We need the lower housing of a school robot's control unit, which is also the robot's chassis. 10,000 a year, indoor use by children. Datum: middle of the unit, on the height of the motor pins; x sideways, y rearward, z up.

- Motors: 4.8 mm pins along x at x = ±32, y = -32 and -16, z = 0. Each motor's lugs leave a gap of 8.2 mm around x = ±32. Up to 11.2 N per pin.
- Side frames: upright 4.8 mm pins at x = ±40, y = -16 and 24, z = 16.
- Front beam: upright pins from below at x = ±8, y = -40.
- Processor board, 68.6 x 53.4 mm: underside at z = 9.4, front edge at y = -57.1. Its USB socket stands 6.3 mm further forward, its barrel socket 3 mm.
- Second board, 114.4 x 65.2 mm: underside at z = 24.4.
- Battery pack, 59.5 x 44 x 15 mm: behind the processor board, changed from below.
- Battery cover: two tabs, 5.6 x 1 mm, hook into the rear wall at x = ±21, underside at z = 7.3. One 2.2 mm tapping screw holds it from below at x = 4.5, y = 9.5.
- A lid closes the top.

The shell has to hold two boards and a pack and also take the motors' pull, so I make it one injection moulding in ABS, with side cores for the end walls and the skirt.

Under the 2 mm floor runs a U of holed beams. It is open to the rear and ends just ahead of the pack's opening. The worst pin load presses on the hole with 11.2 / (4.9 x 6.2) = 0.4 MPa on average, and more at its mouth. The side holes are straight, so that a tight pin can't tilt. Rails with seven holes each carry the frames and leave spare places for building.

The processor board goes in 6.3 mm behind its place and slides forward, so that its USB socket enters the front window. A gateway in the battery bay's front wall makes room for that. The bay measures 60.4 x 44.6 mm at its mouth, a close fit for the pack.

Four lid screws enter from below, two of them through the bay's roof. A stepped edge locates the lid.

The part in FreeCAD (millimetres):

```python
"""Lower shell."""

import math
import FreeCAD as App
import Part
from FreeCAD import Vector

LEAN, CORE_LEAN = math.tan(math.radians(0.6)), math.tan(math.radians(1))  # draft of walls, and of bosses and holes
SHUT_LEAN = math.tan(math.radians(4))  # of an opening's edges, along which the mould's halves shut on each other
PILOT_D, CLEAR_D, SINK_D = 1.75, 2.4, 4.6
BOSS_D, TOWER_D = 4.4, 7  # round a pilot hole, and round a sunk head
BOARD_T = 1.6
PITCH = 8
BEAM = 7.8  # width and thickness
HALF = BEAM / 2
HOLE_D, RECESS_D, RECESS_AT = 4.9, 6.2, 3.1  # the recess begins this far from a beam's middle
HOLE_LEAN = math.tan(math.radians(0.7))
RING_D, TUBE_D, POCKET_W, WEB = 7.9, 7.1, 4.6, 1.8  # coring between the holes
COLLAR_D = 6
WINDOW_W, WINDOW_H, WINDOW_PAST = 6, 1.3, 2.95  # room for a pin's lip at the bottom of a blind hole, and how far it runs past the axis
WINDOW_AT = RECESS_AT + WINDOW_H / 2 - 0.05
UNIT_END, UNIT_KNEE = 60, 46  # half length, and where the ends begin to taper
UNIT_ROWS = ((UNIT_KNEE, 35.9, 4, 45.4), (UNIT_END - 0.5, 34.1, 5.4, 44.4), (UNIT_END, 33.6, 5.9, 43.9))  # y, half width, bottom, top
UNIT_HALF, UNIT_BOTTOM = UNIT_ROWS[0][1:3]
UNIT_R = 2.5
UNIT_WALL = 2.9
END_WALL = 2.4
UNIT_SKIN = 2
SEAM_LOW, SEAM_HIGH, SEAM_END = 26, 38.5, 57.5  # the arch where the shells meet
STEP_H, STEP_IN, STEP_END = 1.5, 1.15, 55  # stepped joint along the arch
PANEL_W, PANEL_H, PANEL_Z, PANEL_DEPTH = 64.4, 35.4, 24.9, 0.4
RAIL_X, RAIL_Z, RAIL_HOLES = 5 * PITCH, 2 * PITCH, 7
SKIRT_X, SKIRT_FRONT, SKIRT_REAR, SKIRT_HALF = 4 * PITCH, -5 * PITCH, PITCH, 35.6
SKIRT_SIDE_HOLES, SKIRT_UP_HOLES = (-32, -16, 0), (-40, -24, -8, 8)
SKIRT_FRONT_UP_HOLES = (-16, -8, 0, 8, 16)
PORT_Y = UNIT_END - PANEL_DEPTH
BUTTON_X = 16
LID_SCREWS = [(s * x, y) for x, y in ((30.5, -48.5), (25, 36)) for s in (1, -1)]
LID_SCREW_Z = 23.2
MAIN_Z = SEAM_LOW - BOARD_T  # underside of the expansion board
MAIN_PROPS, PROP_D = [(s * BUTTON_X, 23) for s in (1, -1)], 3.4
GUIDE_YS, GUIDE_T, GUIDE_PLAY, STOP_XS = (-32, 0), 1.4, 0.1, (-22, 5)  # ribs beside and before the processor board
PILLAR_AT = (29.6, GUIDE_YS[0])
MAIN_PEGS = [MAIN_PROPS[1], PILLAR_AT]
MAIN_PEG_D = 2.1
BAY_HALF, BAY_FRONT, BAY_REAR, BAY_TOP, BAY_WALL = 30.2, 12.4, 57, 21.6, 1.35
ROOF_FRONT, ROOF_REAR, ROOF_T, GATEWAY_HALF = 19, 45.5, 1.5, 28.1
COVER_SCREW = (4.5, 9.5)
TAB_X, TAB_W, TAB_Z, TAB_T = 21, 5.6, 7.3, 1
UNO_W = 53.4
UNO_FRONT = -57.1
UNO_Z = 9.4
UNO_TOP, GATEWAY_SILL = UNO_Z + BOARD_T, UNO_Z - 0.3
UNO_HOLES = [(x, UNO_FRONT + y) for x, y in ((24.1, 14), (19.1, 66), (-8.9, 66), (-24.1, 15.2))]
USB_X = -11.4
USB_W = 12
USB_H = 10.9
DC_X = 19
DC_W = 9
DC_H = 11
USB_COLLAR, DC_COLLAR, COLLAR_WALL = 4, 0.8, 1.3
FAR = 90  # beyond any piece
SIDES = (1, -1)


def across(axis, at, u, v):
    """The point (u, v) of the plane that crosses the axis at the given position."""
    return {"X": Vector(at, u, v), "Y": Vector(u, at, v), "Z": Vector(u, v, at)}[axis]


def brick(xs, ys, zs):
    return Part.makeBox(xs[1] - xs[0], ys[1] - ys[0], zs[1] - zs[0], Vector(xs[0], ys[0], zs[0]))


def about(middle, size):
    return middle - size / 2, middle + size / 2


def rods(axis, a, b, d, *places):
    return [Part.makeCylinder(d / 2, b - a, across(axis, a, *place), across(axis, 1, 0, 0)) for place in places]


def prism(axis, a, b, corners):
    """A polygon drawn along the axis."""
    return Part.Face(outline(axis, a, corners)).extrude(across(axis, b - a, 0, 0))


def outline(axis, at, corners, rounds=None):
    """A polygon across the axis; rounds gives the radius at some of its corners, by their number."""
    points = [across(axis, at, *corner) for corner in corners]
    turns = []
    for k, point in enumerate(points):
        radius = (rounds or {}).get(k, 0)
        if not radius:
            turns.append([point])
            continue
        before = (points[k - 1] - point).normalize()
        after = (points[(k + 1) % len(points)] - point).normalize()
        half = before.getAngle(after) / 2
        inward = (before + after).normalize()
        reach = radius / math.tan(half)
        turns.append([point + before * reach, point + inward * (radius / math.sin(half) - radius), point + after * reach])
    edges = []
    for k, turn in enumerate(turns):
        if len(turn) == 3:
            edges.append(Part.Arc(*turn).toShape())
        edges.append(Part.LineSegment(turn[-1], turns[(k + 1) % len(turns)][0]).toShape())
    return Part.Wire(edges)


def section(axis, at, place, w, h, r):
    """A rectangle by width, height and corner radius."""
    (left, right), (low, high) = about(place[0], w), about(place[1], h)
    return outline(axis, at, [(left, low), (right, low), (right, high), (left, high)], dict.fromkeys(range(4), r))


def drafted(axis, stations, size, *places, lean=LEAN):
    """A boss, rib or pocket with draft. It has its size at the first station and narrows toward the others (one on each side at most)."""
    root, *tips = stations
    w, h, r = size
    bodies = []
    for place in places or [(0, 0)]:
        for tip in tips:
            inset = lean * abs(tip - root)
            wide = section(axis, root, place, w, h, r)
            narrow = section(axis, tip, place, w - 2 * inset, h - 2 * inset, r - inset if r else 0)
            bodies.append(Part.makeLoft([wide, narrow], True, True))
    return bodies


def posts(axis, root, tip, d, *places, lean=CORE_LEAN):
    """Round bosses or holes with draft, d across at the tip."""
    height = abs(tip - root)
    way = across(axis, math.copysign(1, tip - root), 0, 0)
    return [Part.makeCone(d / 2 + lean * height, d / 2, height, across(axis, root, *place), way) for place in places]


def tapered_holes(axis, waist, mouth, *places, d=HOLE_D):
    return posts(axis, mouth, waist, d, *places, lean=HOLE_LEAN)


def recesses(axis, middle, way, *places, d=RECESS_D):
    return posts(axis, middle + way * PITCH / 2, middle + way * RECESS_AT, d, *places)


def coring(top=PITCH / 2 + 0.2, bottom=WEB / 2):
    """The pocket, open below, between two holes along z that lie 2 pitches apart on y; it passes under the cross hole between them."""
    pocket = drafted("Z", (-top, -bottom), (POCKET_W, 2 * PITCH - 4, 0), lean=CORE_LEAN)[0]
    pocket = pocket.cut(posts("Z", 0, -top, RING_D, (0, -PITCH), (0, PITCH)))
    return pocket.cut(rods("X", -PITCH, PITCH, TUBE_D, (0, 0)))


def mirrored(points):
    """A symmetric outline from its right half."""
    return [*points, *((-u, v) for u, v in reversed(points))]


def unit_body(inset=0.0, opens=False):
    """The control unit's skin, widest at the rails. With an inset, and open at the top, it is the room of the lower shell."""
    rows = UNIT_ROWS[:2] if inset else UNIT_ROWS
    sections = []
    for y, half, low, high in [(-y, *rest) for y, *rest in reversed(rows)] + list(rows):
        low, high, half = low + min(inset, UNIT_SKIN), high - min(inset, UNIT_SKIN), half - inset
        heights = (low, FAR / 2 + 10) if opens else (low, RAIL_Z, high)
        right = [(half + LEAN * (z - RAIL_Z if opens else -abs(z - RAIL_Z)), z) for z in heights]
        ends = (0, len(right) - 1, len(right), 2 * len(right) - 1)
        sections.append(outline("Y", y, mirrored(right), dict.fromkeys(ends, max(UNIT_R - inset, 0.8))))
    body = Part.makeLoft(sections, True, True)
    if opens:
        body = body.common(prism("X", -FAR, FAR, mirrored([(UNIT_END - min(inset, END_WALL) + LEAN * (z - SEAM_LOW), z) for z in (-1, FAR)])))
    return body


def under_arch(lift=0.0, end=FAR):
    """All that lies under the seam of the two shells."""
    low, high = SEAM_LOW + lift, SEAM_HIGH + lift
    arch = Part.Arc(*[across("X", -FAR, *p) for p in ((-SEAM_END, low), (0, high), (SEAM_END, low))]).toShape()
    rest = Part.makePolygon([across("X", -FAR, *p) for p in ((SEAM_END, low), (FAR, low), (FAR, -FAR), (-FAR, -FAR), (-FAR, low), (-SEAM_END, low))])
    region = Part.Face(Part.Wire([arch, *rest.Edges])).extrude(Vector(2 * FAR, 0, 0))
    if end < FAR:
        region = region.common(prism("X", -FAR, FAR, mirrored([(end + LEAN * (SEAM_LOW - z), z) for z in (0, FAR)])))
    return region


def unit_skin():
    skin = unit_body()
    for s in SIDES:  # sunk end panels
        skin = skin.cut(drafted("Y", (s * (UNIT_END + 1), s * PORT_Y), (PANEL_W, PANEL_H, 1.5), (0, PANEL_Z)))
    return skin


def shell_step(lift, inset, end):
    return unit_body(inset).common(under_arch(lift, end))


def skirt():
    """The U of holed beams under the floor."""
    front, rear, top = SKIRT_FRONT - HALF, SKIRT_REAR + HALF, UNIT_BOTTOM + UNIT_SKIN - 0.1
    inner, back = SKIRT_X - HALF, SKIRT_FRONT + HALF
    part = drafted("Z", (top, -HALF), (2 * SKIRT_HALF, rear - front, HALF - 0.3), (0, (front + rear) / 2))[0]
    part = part.cut(drafted("Z", (-HALF, top), (2 * inner + 0.2, FAR, 0.6), (0, back - 0.1 + FAR / 2)))
    pocket = coring()
    part = part.cut([pocket.translated(Vector(s * (SKIRT_X - 0.15), y, 0)) for s in SIDES for y in SKIRT_SIDE_HOLES])
    part = part.cut(drafted("Z", (-HALF, RECESS_AT), (PITCH - 0.6, POCKET_W, 0.6), *[(s * (SKIRT_X - PITCH), SKIRT_FRONT) for s in SIDES], lean=CORE_LEAN))
    for s in SIDES:
        part = part.cut(rods("X", *about(s * SKIRT_X, PITCH), HOLE_D, *[(y, 0) for y in SKIRT_SIDE_HOLES]))  # without taper, so that a ribbed pin can't tilt
        part = part.cut(recesses("X", s * SKIRT_X, s, *[(y, 0) for y in SKIRT_SIDE_HOLES]))
        part = part.cut(drafted("Z", (-HALF, RECESS_AT + 0.1), (2.15, RECESS_D + 0.2, 0), *[(s * (SKIRT_X - RECESS_AT - 1), y) for y in SKIRT_SIDE_HOLES]))
    upright = [(s * SKIRT_X, y) for s in SIDES for y in SKIRT_UP_HOLES] + [(x, SKIRT_FRONT) for x in SKIRT_FRONT_UP_HOLES]
    part = part.cut(tapered_holes("Z", WINDOW_AT, -HALF, *upright))
    return part.cut(recesses("Z", 0, -1, *upright, d=COLLAR_D + 0.1))


def skirt_windows(side):
    """Room for a pin's lip over the upright holes under a side wall. No core reaches it from above, so it opens to the outside"""
    return drafted("X", (side * UNIT_HALF, side * (SKIRT_X - WINDOW_PAST)), (WINDOW_W, WINDOW_H, 0), *[(y, WINDOW_AT) for y in SKIRT_UP_HOLES])


def board_guides():
    """Ribs that steer the processor board to its place, and a pillar and two pegs for the expansion board"""
    floor, edge, wall = UNIT_BOTTOM + UNIT_SKIN - 0.5, UNO_W / 2 + GUIDE_PLAY, UNIT_HALF - UNIT_WALL + 0.5
    ribs = Part.makeCompound(drafted("Z", (floor, UNO_TOP + 2), (2 * (wall - edge), GUIDE_T, 0), *[(s * wall, y) for s in SIDES for y in GUIDE_YS]))
    ribs = ribs.cut(prism("Y", -FAR, FAR, mirrored([(edge - 0.1, 0), (edge, UNO_TOP), (edge + 1.2, UNO_TOP + 2)])))
    ribs = ribs.common(brick(about(0, 2 * wall), (-FAR, FAR), (0, FAR)))
    guides = list(ribs.Solids)
    guides += drafted("Z", (floor + 2, UNO_TOP), (GUIDE_T, 1.2, 0), *[(x, UNO_FRONT - 0.6) for x in STOP_XS])
    guides += posts("Z", floor, MAIN_Z, PROP_D, PILLAR_AT)
    guides += drafted("Z", (UNO_TOP, MAIN_Z - 1), (wall - PILLAR_AT[0], GUIDE_T - 0.2, 0), ((wall + PILLAR_AT[0]) / 2, PILLAR_AT[1]))
    for at in MAIN_PEGS:
        guides += turned_peg(at, MAIN_Z, SEAM_LOW + 1, MAIN_PEG_D)
    return guides


def socket_windows():
    """USB and barrel socket: place, width, height, and how far the collar stands out."""
    return [((USB_X, UNO_TOP + USB_H / 2), USB_W + 0.5, USB_H + 0.5, USB_COLLAR), ((DC_X, UNO_TOP + DC_H / 2), DC_W + 0.5, DC_H + 0.5, DC_COLLAR)]


def bay_room():
    return drafted("Z", (UNIT_BOTTOM, BAY_TOP), (2 * BAY_HALF, BAY_REAR - BAY_FRONT, 0.6), (0, (BAY_FRONT + BAY_REAR) / 2))


def before_bay_end():
    """All that lies before the sloping ends of the bay's walls."""
    roof = BAY_TOP + ROOF_T
    return prism("X", -FAR, FAR, [(0, 0), (ROOF_REAR + SHUT_LEAN * roof, 0), (ROOF_REAR, roof), (0, roof)])


def gateway():
    front = BAY_FRONT - BAY_WALL
    return drafted("Z", (BAY_TOP + ROOF_T, GATEWAY_SILL), (2 * GATEWAY_HALF, 2 * (ROOF_FRONT - front), 0), (0, front), lean=SHUT_LEAN)


def tab_slots():
    return [brick(about(s * TAB_X, TAB_W + 0.4), (BAY_REAR - 1, UNIT_END), (TAB_Z - 0.1, TAB_Z + TAB_T + 0.3)) for s in SIDES]


def turned_peg(place, root, tip, d, lead=0.3):
    """An upright peg with a lead-in."""
    return [
        Part.makeCylinder(d / 2, tip - lead - root, Vector(*place, root)),
        Part.makeCone(d / 2, d / 2 - lead, lead, Vector(*place, tip - lead)),
    ]


floor = UNIT_BOTTOM + UNIT_SKIN
rail_holes = [(s * RAIL_X, (k - (RAIL_HOLES - 1) / 2) * PITCH) for s in SIDES for k in range(RAIL_HOLES)]
bay_front, roof = BAY_FRONT - BAY_WALL, BAY_TOP + ROOF_T
bay = drafted("Z", (floor - 0.5, roof), (2 * (BAY_HALF + BAY_WALL), BAY_REAR - bay_front, 0.5), (0, (bay_front + BAY_REAR) / 2))[0]
bay = bay.common(before_bay_end())

shell = unit_skin().common(under_arch())
shell = shell.fuse(shell_step(STEP_H, STEP_IN, STEP_END))
shell = shell.fuse(drafted("Z", (RAIL_Z, RAIL_Z - HALF, RAIL_Z + HALF), (2 * RAIL_X + BEAM, RAIL_HOLES * PITCH - 0.2, HALF)))
shell = shell.fuse(skirt())
shell = shell.cut(unit_body(UNIT_WALL, True))
for way in SIDES:  # each pin hole widens toward its mouths, which have a recess for the pin's lip
    shell = shell.cut(tapered_holes("Z", RAIL_Z, RAIL_Z + way * PITCH / 2, *rail_holes))
    shell = shell.cut(recesses("Z", RAIL_Z, way, *rail_holes))
shell = shell.cut(posts("Z", floor + 1, RECESS_AT, RECESS_D, *[(x, SKIRT_FRONT) for x in SKIRT_FRONT_UP_HOLES]))
for s in SIDES:
    shell = shell.cut(skirt_windows(s))
for place, w, h, out in socket_windows():
    shell = shell.fuse(drafted("Y", (0.5 - PORT_Y, -UNIT_END - out), (w + 2 * COLLAR_WALL + 0.2, h + 2 * COLLAR_WALL + 0.2, 1.5), place))
for place, w, h, out in socket_windows():
    shell = shell.cut(drafted("Y", (-UNIT_END - out, END_WALL + 0.3 - UNIT_END), (w + 0.1, h + 0.1, 0), place))
# Battery bay, with a gateway through which the processor board slides
shell = shell.fuse(bay)
shell = shell.fuse(posts("Z", roof - 0.5, MAIN_Z, TOWER_D, *LID_SCREWS[2:]))
shell = shell.fuse(posts("Z", roof - 0.5, MAIN_Z, PROP_D, *MAIN_PROPS))
shell = shell.cut(bay_room())
shell = shell.cut(gateway())
shell = shell.cut(tab_slots())
shell = shell.fuse(board_guides())
# Bosses for the boards, the lid and the cover
shell = shell.fuse(posts("Z", floor - 0.5, UNO_Z, BOSS_D + 0.6, *UNO_HOLES))
shell = shell.fuse(posts("Z", floor - 0.5, UNO_Z - 0.4, BOSS_D, COVER_SCREW))
shell = shell.cut(rods("Z", UNIT_BOTTOM, UNO_Z, PILOT_D, *UNO_HOLES[:3], COVER_SCREW))
shell = shell.fuse(posts("Z", floor, MAIN_Z, TOWER_D - 0.2, *LID_SCREWS[:2]))
shell = shell.cut(posts("Z", UNIT_BOTTOM, LID_SCREW_Z, SINK_D, *LID_SCREWS[:2]))
shell = shell.cut(posts("Z", SEAM_HIGH, MAIN_Z, BOSS_D + 0.4, *LID_SCREWS[:2]))
shell = shell.cut(rods("Z", BAY_TOP - 1, LID_SCREW_Z, SINK_D, *LID_SCREWS[2:]))
shell = shell.cut(rods("Z", LID_SCREW_Z, MAIN_Z, CLEAR_D, *LID_SCREWS))

result = shell.removeSplitter()
Part.show(result)
```
